Between strokes a stamping die has to raise its strip 4.5 mm off the die face and keep it from wandering sideways or jumping up. Four of these do it at the strip's edges, 48 a year. The strip is 1 mm thick and 110 to 110.6 wide; each lifter's axis is 59.4 mm from its centre line. Heights are from the die face. The lifter slides in a 16 mm bore, which opens to 20 mm below a shoulder at -26. A spring of 16 mm outside diameter pushes from below with 43 N, its top at -35 when the lifter is down. It rises 5 mm and must stop by itself. A plate with an 18 mm pocket, its roof 7 mm above the die face, pushes it down again, and the strip must then lie on the die. New strip is pushed in endways by hand.

A round lifter works at any angle, so nothing has to stop it turning. It is O1, turned, hardened to 56 HRC and ground to 15.97 mm, for 0.03 play in its bore.

A groove holds the strip's edge. Its 8 mm neck puts the side wall at 55.4 mm from the centre line, so a pair leaves 110.8 for strip of up to 110.6. The groove is 2.5 high, and 1.5 mm chamfers open its mouth to 5.5 for a new strip's end. The 5 mm head above keeps the strip from jumping out.

Down, the groove's floor is 0.5 mm under the die face, so the strip rests on the die. After 5 mm of rise it is 4.5 above.

The foot is 19 mm across and 4 thick, and meets the bore's shoulder after those 5 mm. Overall length is 42, from the spring at -35 to the pocket's roof at +7. A small run-out, 0.3 deep, lets the wheel grind all of the sliding surface. It reaches from the foot's upper face to 1.7 above it. A plain round groove of 1 mm radius, just touching the foot's level, misses the shoulder by 0.29 mm at the lifter's surface, and the wheel's corner can leave the ring between them too big for the bore, so that the foot doesn't seat. The run-out's corner at the foot has a 0.3 radius, as a sharp one could crack in hardening.

The part in CadQuery (millimetres):

```python
"""Guide lifter, upright; z = 0 is the foot's underside, 35 mm below the die face when the lifter is down."""

import math

import cadquery as cq

FIT = 0.03
RELIEF, RELIEF_R = 0.3, 1  # run-outs at ground shoulders
DIE_BACKING_T = 18
DIE_T = 42
FACE_H = DIE_BACKING_T + DIE_T
FOOT_T = 4
LIFTER_D = 16
LIFTER_NECK = 8
GROOVE = 2.5
GROOVE_LEAD = 1.5
LIFTER_HEAD_T = 5
LIFTER_DIP = 0.5
FOOT_RIM = 3
LIFTER_SPRING = dict(wire=1.5, outer=16, active_coils=5, free_length=38, fitted_length=25)
LIFTER_BODY = FACE_H - LIFTER_SPRING["fitted_length"] - LIFTER_DIP

foot, r, neck, lip = (LIFTER_D + FOOT_RIM) / 2, (LIFTER_D - FIT) / 2, LIFTER_NECK / 2, LIFTER_BODY + GROOVE
top, lead = lip + LIFTER_HEAD_T, GROOVE_LEAD

# the grinding run-out starts at the foot: the level where its upper curve begins, and that curve's height
relief_z = FOOT_T + RELIEF_R
relief_h = math.sqrt(RELIEF_R**2 - (RELIEF_R - RELIEF) ** 2)

result = (
    cq.Workplane("XZ")
    .moveTo(0, 0)
    .lineTo(foot, 0)
    .lineTo(foot, FOOT_T)
    .lineTo(r, FOOT_T)
    .tangentArcPoint((r - RELIEF, FOOT_T + RELIEF), relative=False)  # rounded root, as deep as the run-out
    .lineTo(r - RELIEF, relief_z)
    .tangentArcPoint((r, relief_z + relief_h), relative=False)
    .lineTo(r, LIFTER_BODY - lead)
    .lineTo(r - lead, LIFTER_BODY)
    .lineTo(neck, LIFTER_BODY)
    .lineTo(neck, lip)
    .lineTo(r - lead, lip)
    .lineTo(r, lip + lead)
    .lineTo(r, top - 1)
    .lineTo(r - 1, top)
    .lineTo(0, top)
    .close()
    .revolve(360, (0, 0), (0, 1))
)
```
